A paver grab hangs over packs of concrete stones. Along each side of its frame runs a steel skirt, whose lower edge would chip stones and lose its paint when the driver comes down too far. This part is the soft edge that touches first.

Measured from the middle of the skirt's lower edge:
- The skirt is 3.4 mm sheet. Its inside face is flat up to 33 mm above the edge, where the sheet steps inward.
- Five 9 mm holes lie 13 mm above the edge, at 0, 168 and 336 mm to either side.
- The jaw's side plates slide past 31 mm inside that face. With the jaws pinned in their inner holes, the ring clips on the jaw pins pass 22.4 mm inside it, down to 11 mm above the edge. Slide and jaw together have 2.7 mm of play to either side.
- The skirt is 700 mm long at its edge.

It works in rain, wet sand and cement dust, takes knocks from below, and must be replaceable with hand tools. 300 are needed a year.

The part has to be softer than concrete, shrug off water and be cheap to replace, so it is a plain strip of black HDPE, sawn to 724 mm and drilled in a jig. A mould would gain nothing on a shape this simple.

The section is 15 × 36 mm. With the holes on its centre line, it reaches 5 mm below the skirt's edge, and its top stays 2 mm under the step. The clips on the jaw pins set the thickness. A 20 mm strip would leave them only 2.4 mm. The side play is 2.7 mm, so a clip could rub on the strip or catch on its end, and the jaw hangs on those pins. The 15 mm thickness leaves the clips 7.4 mm, or 4.7 mm after the play, and the passing jaw plates 16 mm.

It also gives the four outer M8 threads, tapped straight into the plastic, 1.9 diameters of length. These screws go in from outside and are M8 × 20. Washer and sheet take 5 mm of that, so they end flush and nothing sticks out toward the jaws there. The middle hole is a plain 9 mm for an M8 × 35 through bolt with a nut, which holds the strip even if a plastic thread strips.

The strip needs room in the skirt's holes for heat and frost. HDPE grows by about 0.15 mm per metre and degree, so over 30 °C the outermost holes, 336 mm from the middle, move 1.5 mm. An M8 screw in a 9 mm hole has 0.5 mm to either side. The skirt's designer is therefore asked to make its four outer holes slots of 9 × 12 mm along its length, which give 2 mm. The middle hole stays round and keeps the strip in place.

The part in build123d (millimetres):

```python
"""Buffer. Origin in the middle of the strip, 13 mm above the skirt's lower edge; x runs along the skirt, y through the thickness, z up."""

import math
from collections import namedtuple
from build123d import *

M8_FREE = 9
Y = Vector(0, 1, 0)
ON_Z = (Align.CENTER, Align.CENTER, Align.MIN)
BUFFER_L = 724
BUFFER_T = 15  # leaves the clips on the jaw pins 7.4, of which side play takes up to 2.7
BUFFER_H = 36
BUFFER_PITCH = 168
LEAD_IN, LEAD_ANGLE = 0.55, 30  # for reamed bores with a lead-in; this part has none
Drilled = namedtuple("Drilled", "at along d depth tap pitch thread ream lead", defaults=(0, 0, 0, 0, None))
REAM_SHORT = 0.6  # a reamer stops this far before the drill's cone
DRILL_SLOPE = 1 / math.tan(math.radians(59))


def tapped(at, along, size, pitch, thread, depth):
    return Drilled(at, along, round(size - pitch, 1), depth, size, pitch, thread)


BUFFER_HOLES = [tapped((k * BUFFER_PITCH, BUFFER_T / 2, 0), -Y, 8, 1.25, BUFFER_T + 3, BUFFER_T + 6) for k in (-2, -1, 1, 2)]
BUFFER_HOLES.append(Drilled((0, BUFFER_T / 2, 0), -Y, M8_FREE, BUFFER_T + 3))


def toward(at, along):
    """A place whose z axis points along."""
    return Plane(at, z_dir=along).location


def drill(holes):
    """Cuts drilled holes, with the drill's point, and their threads at the major diameter."""
    for h in holes:
        with Locations(toward(h.at, h.along)):
            Cylinder(h.d / 2, h.depth, align=ON_Z, mode=Mode.SUBTRACT)
            with Locations((0, 0, h.depth)):
                Cone(h.d / 2, 0, h.d / 2 * DRILL_SLOPE, align=ON_Z, mode=Mode.SUBTRACT)
            if h.tap:
                Cylinder(h.tap / 2, h.thread, align=ON_Z, mode=Mode.SUBTRACT)
            if h.ream:
                Cylinder(h.ream / 2, h.depth - REAM_SHORT, align=ON_Z, mode=Mode.SUBTRACT)
            if h.lead is not None:
                with Locations((0, 0, h.lead)):
                    Cone(h.ream / 2 + LEAD_IN, h.ream / 2 - LEAD_IN, 2 * LEAD_IN / math.tan(math.radians(LEAD_ANGLE)), align=ON_Z, mode=Mode.SUBTRACT)


with BuildPart() as buffer:
    Box(BUFFER_L, BUFFER_T, BUFFER_H)
    drill(BUFFER_HOLES)

result = buffer.part
```
